For a hand-tilted camera under a toy quadcopter: the rear half of its case. All places are from the case's centre, with z = 0 on the joint and z forward.

- Front half: rim 38.6 x 38 mm, corners of 5.5 mm radius. Its locating tabs reach back to z = −1.5, just inside the wall.
- The camera's board has its rear face at z = 5.5 and must be clamped against the front half, at (12.6, 12.6) and (−12.6, −12.6).
- The screws there are 1.4 x 6 mm with 2.7 mm heads, driven from behind; their threads begin in the front half at z = 6.3.
- A fixed 9 mm journal enters the side at x = −19.3, centred on the joint. Its two stop lugs, 7.5 mm in radius and 24 degrees wide, stand opposite each other and need 90 degrees of swing, 45 to each side of the joint. Inside the case, the journal's 22 mm flange reaches to x = −16.2 and presses a foam washer of the same diameter on the side wall.
- An aerial wire of 0.5 mm leaves at (14, −13.5).
- The board gives off 0.7 W.
- Above the tilt axis there are 28 mm of room.
- Yearly number: 50,000.

Short screws have to reach a board that lies ahead of the joint, from the back of a half 13.5 mm deep. Two wells solve this: tubes with a 3.2 mm bore that run forward to z = 5.5 and press on the board. The screw heads sit at their bottom, at z = 4.5, so 6 mm screws reach well into the front half and clamp board and case at once.

The wells are long and slender, so two ribs tie each to the nearest walls. The ribs stop at z = −2, clear of the front half's tabs.

The piece is PP, injection-moulded with a 0.7 mm wall and 0.7 degrees of draft, 0.6 on the wells and ribs. Five slots of 14 x 1.2 mm in the rear face let out the board's heat, about 80 mm² in all. A 1.2 mm hole passes the aerial.

Half of the journal's hole, with its share of the notches for the lugs, lies in the rim. The rear corners pass 23 mm from the tilt axis, inside the room above.

CAD program (CadQuery, mm):

```python
"""Camera back. The case's centre is at x = 4.5, so each x here is 4.5 mm more than in the brief; z = 0 is the joint."""

from math import cos, radians, sin, tan
import cadquery as cq

WALL = 0.7
RIB = 0.7
GAP = 0.1  # between mouldings that lie in each other
CLEAR_D = 1.6
WELL_D = 3.2
CASE_X, CASE_W, CASE_H, CASE_HALF, CASE_CORNER_R, CASE_EDGE_R, CASE_DRAFT = 4.5, 38.6, 38, 13.5, 5.5, 1, 0.7
MODULE_Z = 5.5
CASE_SCREW = 12.6
CASE_TAB_RISE = 1.5
CAMERA_AERIAL = (18.5, -13.5)
CASE_VENT = (14, 1.2)
CASE_VENT_PITCH = 3
JOURNAL_D = 9
LUG_ANGLE = 24
LUG_R = 7.5
TILT_RANGE = 90
CASE_SIDE = CASE_X - CASE_W / 2
CASE_SCREWS = [(CASE_X + CASE_SCREW, CASE_SCREW), (CASE_X - CASE_SCREW, -CASE_SCREW)]


def posts(d, root, end, draft=0.0):
    """Round bosses or core pins on the screws' axes, d across at their end and wider at their root."""
    height = end - root
    foot = cq.Workplane("XY", origin=(0, 0, root)).pushPoints(CASE_SCREWS)
    return foot.circle(d / 2 + height * tan(radians(draft))).extrude(height, taper=draft)


def rib(width, length, root, end, draft=0.6):
    """A rib that runs from the z axis along x, width by length at its end and wider at its root."""
    more = 2 * (end - root) * tan(radians(draft))
    return (
        cq.Workplane("XY", origin=(width / 2, 0, root))
        .rect(width + more, length + more)
        .extrude(end - root, taper=draft)
    )


def case_half(inset):
    """The box of the back half."""
    outline = (
        cq.Sketch()
        .rect(CASE_W - 2 * inset, CASE_H - 2 * inset)
        .vertices()
        .fillet(CASE_CORNER_R - inset)
    )
    return (
        cq.Workplane(cq.Plane((CASE_X, 0, 0), (1, 0, 0), (0, 0, -1)))
        .placeSketch(outline)
        .extrude(CASE_HALF - inset, taper=CASE_DRAFT)
        .faces("<Z")
        .edges()
        .fillet(CASE_EDGE_R - inset)
    )


def pivot_hole():
    """The bearing in the case's side, with the notches in which the two stop lugs swing."""
    depth = 1.5 + WALL
    plane = cq.Workplane("YZ", origin=(CASE_SIDE - 1, 0, 0))
    hole = plane.circle(JOURNAL_D / 2 + GAP).extrude(depth)
    radius = LUG_R + 2 * GAP
    half = radians((TILT_RANGE + LUG_ANGLE) / 2)
    x, y = radius * cos(half), radius * sin(half)
    for side in (1, -1):
        notch = (
            plane.moveTo(0, 0)
            .lineTo(side * x, -y)
            .threePointArc((side * radius, 0), (side * x, y))
            .close()
            .extrude(depth)
        )
        hole = hole.union(notch)
    return hole


def back_openings():
    plane = cq.Workplane("XY", origin=(0, 0, -CASE_HALF - 1))
    vents = plane.center(CASE_X, 0).rarray(1, CASE_VENT_PITCH, 1, 5).slot2D(*CASE_VENT).extrude(1.5 + WALL)
    aerial = plane.pushPoints([CAMERA_AERIAL]).circle(0.6).extrude(1.5 + WALL)
    return (
        posts(WELL_D, -CASE_HALF - 1, MODULE_Z - 1, 0.6)
        .union(posts(CLEAR_D, MODULE_Z - 1, MODULE_Z))
        .union(vents)
        .union(aerial)
    )


def make_camera_back():
    """The vented back, with two wells that ribs tie to its walls."""
    room = case_half(WALL)
    for (x, y), outward in zip(CASE_SCREWS, (0, 180)):
        for angle in (outward, outward + 90):
            room = room.cut(
                rib(8, RIB, -CASE_HALF, -CASE_TAB_RISE - 0.5)
                .rotate((0, 0, 0), (0, 0, 1), angle)
                .translate((x, y, 0))
            )
    return (
        case_half(0)
        .cut(room)
        .union(posts(WELL_D + 2 * WALL, WALL - CASE_HALF, MODULE_Z, 0.6))
        .cut(back_openings())
        .cut(pivot_hole())
    )


result = make_camera_back()
```
